The rim for the left lens of round metal glasses.

- Datum: the lens centre, with x away from the nose, z up and y toward the face.
- Eye shape: the rim's outer line runs in tangent arcs through (26.4, 9.5), (21.8, 18.4), (14, 22.5), (-12.5, 21.6), (-19, 18.6), (-26.8, 3.8), (-22.7, -11.4), (-14.2, -20.3), (-6.4, -23.5), (18.9, -16.7), (22.7, -11.6) in x and z. It lies on a sphere of 150 mm radius centred at y = 150.
- The lens is 1.8 mm thick with a 110° V bevel. Opticians change it with a screwdriver.
- A screw lock sits outside the rim at the first point and needs 0.1 mm left to draw shut.
- Bridge, pad arm and end piece are fixed to its outer face and edges. Pulling the glasses on bends it in plan with 183 N·mm.
- Thin from the front. Sweat and rain.
- 20,000 a year.

The lens must go in and out, and a closed steel ring cannot stretch over its bevel. The rim is therefore one wire with a 0.1 mm split at the lock. Half-hard 304 stainless lets it spring open and return, and resists sweat.

The wire is 1 mm thick seen from the front and 2.3 mm deep, so it covers the 1.8 mm lens edge by 0.25 mm on each side. The vee inside is 0.45 mm deep at 110°, matching the bevel so that both flanks hold the lens fore and aft. Across the top, the wire bends at 183/0.86 ≈ 210 MPa, well below yield; its twist at the sides is to be tested.

The outer face and both edges stay plain, giving the brazed neighbours smooth seats.

Grooved wire is wound by CNC and cut to length. That is why the section is the same all round and the outline is a chain of tangent arcs without kinks.

CAD program (FreeCAD, mm):

```python
"""Left rim."""

from math import radians, sqrt, tan

import FreeCAD as App
import Part
from FreeCAD import Vector

BASE_R = 150  # base curve of rims and lenses
RIM_POINTS = [(26.4, 9.5), (21.8, 18.4), (14, 22.5), (-12.5, 21.6), (-19, 18.6), (-26.8, 3.8),
              (-22.7, -11.4), (-14.2, -20.3), (-6.4, -23.5), (18.9, -16.7), (22.7, -11.6)]
RIM_T = 1
RIM_DEPTH = 2.3
GROOVE, BEVEL = 0.45, 110  # the standard vee of eyewire, and the V bevel that lens edgers cut
SPLIT_GAP = 0.1  # what the rim screw has left to draw shut


def tangent_arc(start, heading, end):
    """The arc that leaves start along heading and runs to end."""
    chord = end - start
    along = Vector(chord).normalize()
    to_middle = Vector(heading).normalize() + along  # halfway between heading and chord
    middle = start + to_middle * (chord.Length / 2 / to_middle.dot(along))
    return Part.Arc(start, middle, end).toShape()


def chain(points, heading):
    """Tangent arcs from point to point, setting off along heading."""
    arcs = []
    for start, end in zip(points, points[1:]):
        arcs.append(tangent_arc(start, heading, end))
        heading = arcs[-1].tangentAt(arcs[-1].LastParameter)
    return arcs


def rim_path():
    """The closed line of the rim's outer face, on the base curve."""
    points = [Vector(x, BASE_R - sqrt(BASE_R**2 - x * x - z * z), z) for x, z in RIM_POINTS]
    points.append(points[0])
    upward = Vector(1, 0, 0).cross(Vector(0, BASE_R, 0) - points[0]).normalize()
    last = chain(points, upward)[-1]
    return chain(points, upward + last.tangentAt(last.LastParameter))  # its two ends meet without a kink


def rim_section(point, heading):
    """The plane across the rim: x points into the lens, y to the face, z back along the wire."""
    x_dir = heading.cross(Vector(0, BASE_R, 0) - point)
    z_dir = heading * -1
    return App.Placement(point, App.Rotation(x_dir, z_dir.cross(x_dir), z_dir, "ZXY"))


def open_rim_path():
    """The rim's line with the split left out, and its heading at the start."""
    arcs = rim_path()
    first = arcs[0].getParameterByLength(SPLIT_GAP / 2)
    last = arcs[-1].getParameterByLength(arcs[-1].Length - SPLIT_GAP / 2)
    points = [arcs[0].valueAt(first)]
    points += [arc.valueAt(arc.LastParameter) for arc in arcs[:-1]]
    points.append(arcs[-1].valueAt(last))
    heading = arcs[0].tangentAt(first)
    return Part.Wire(chain(points, heading)), points[0], heading


path, start, heading = open_rim_path()
mouth = GROOVE * tan(radians(BEVEL / 2))

profile = Part.makePolygon([
    Vector(0, -RIM_DEPTH / 2, 0),
    Vector(RIM_T, -RIM_DEPTH / 2, 0),
    Vector(RIM_T, -mouth, 0),
    Vector(RIM_T - GROOVE, 0, 0),
    Vector(RIM_T, mouth, 0),
    Vector(RIM_T, RIM_DEPTH / 2, 0),
    Vector(0, RIM_DEPTH / 2, 0),
    Vector(0, -RIM_DEPTH / 2, 0),
])
profile.Placement = rim_section(start, heading)

result = path.makePipeShell([profile], True, False)
Part.show(result)
```
